A wood stove keeps its door glass clean with a curtain of air that falls from above the door opening. Design the plate that turns the air down.

Datum: hearth z = 0, centreline x = 0, door face y = 0.

- Front plate's inner face at y = 42.76; door opening's top edge at z = 327; firebox top plate at z = 450.
- Air arrives from ducts at both ends, whose faces are at x = ±257, through openings at y 50 to 82, z 394 to 440.
- The control upstream passes 2,520 mm²; the outlet must not throttle more than that.
- A heat guard of 480 × 64 mm, about 8 mm thick, covers the fire side. Three M5 screws hold it, at x = 0 and ±200, into weld nuts with 7 mm spigots.
- Smoke passes behind: leave 45 mm between the guard and a baffle edge at y = 139, z 343 to 375.
- 1,000 a year.

The plate has to stand behind the air openings at the top, yet close to the front plate at the bottom. A single bend does both. The upper 56 mm is upright, with its front face at y = 86.9, just behind the openings. Below z = 394 it slopes forward at 29 degrees from the vertical.

Its lower edge stops 7.6 mm from the front plate. Over 514 mm that is a slot of 3,900 mm², half as much again as the control passes. An upright plate all the way down would leave 44 mm, and the air would fall slowly instead of as a thin curtain.

The slope is 76 mm long, enough for the 64 mm guard, and has three 7 mm holes for the nuts' spigots. About 48 mm stays free for smoke.

It is 3.04 mm S235 sheet, laser-cut, folded and welded in.

The part in CadQuery (millimetres):

```python
"""Air deflector. The solid's z = 0 is the door opening's top edge, 327 above the hearth."""

from math import atan2, cos, sin, tan
import cadquery as cq

GA11 = 3.04
WELD_NUT_HOLE = 7
BOX_H = 450
MOUTH_X = 257
LINTEL_Z = 327
RISER_Y, KNEE_Z, WASH_Y = 96, 394, 53
SILL_Y = RISER_Y - 2 * GA11
GUARD_XS = (-200, 0, 200)

SLOPE = cq.Plane(
    origin=(0, (WASH_Y + SILL_Y) / 2, (KNEE_Z - LINTEL_Z) / 2),
    xDir=(1, 0, 0),
    normal=(0, KNEE_Z - LINTEL_Z, WASH_Y - SILL_Y),
)

bend = atan2(SILL_Y - WASH_Y, KNEE_Z - LINTEL_Z)
outer_knee = (SILL_Y, KNEE_Z - LINTEL_Z)
inner_knee = (SILL_Y - GA11, KNEE_Z - LINTEL_Z + GA11 * tan(bend / 2))

deflector = (
    cq.Workplane("YZ")
    .polyline([
        (WASH_Y, 0),
        outer_knee,
        (SILL_Y, BOX_H - LINTEL_Z),
        (SILL_Y - GA11, BOX_H - LINTEL_Z),
        inner_knee,
        (WASH_Y - GA11 * cos(bend), GA11 * sin(bend)),
    ])
    .close()
    .extrude(MOUTH_X, both=True)
    .edges("|X")
    .edges(cq.selectors.NearestToPointSelector((0, *outer_knee)))
    .fillet(2 * GA11)
    .edges("|X")
    .edges(cq.selectors.NearestToPointSelector((0, *inner_knee)))
    .fillet(GA11)
)

deflector = (
    deflector.copyWorkplane(cq.Workplane(SLOPE))
    .pushPoints([(x, 0) for x in GUARD_XS])
    .hole(WELD_NUT_HOLE)
)

result = deflector
```
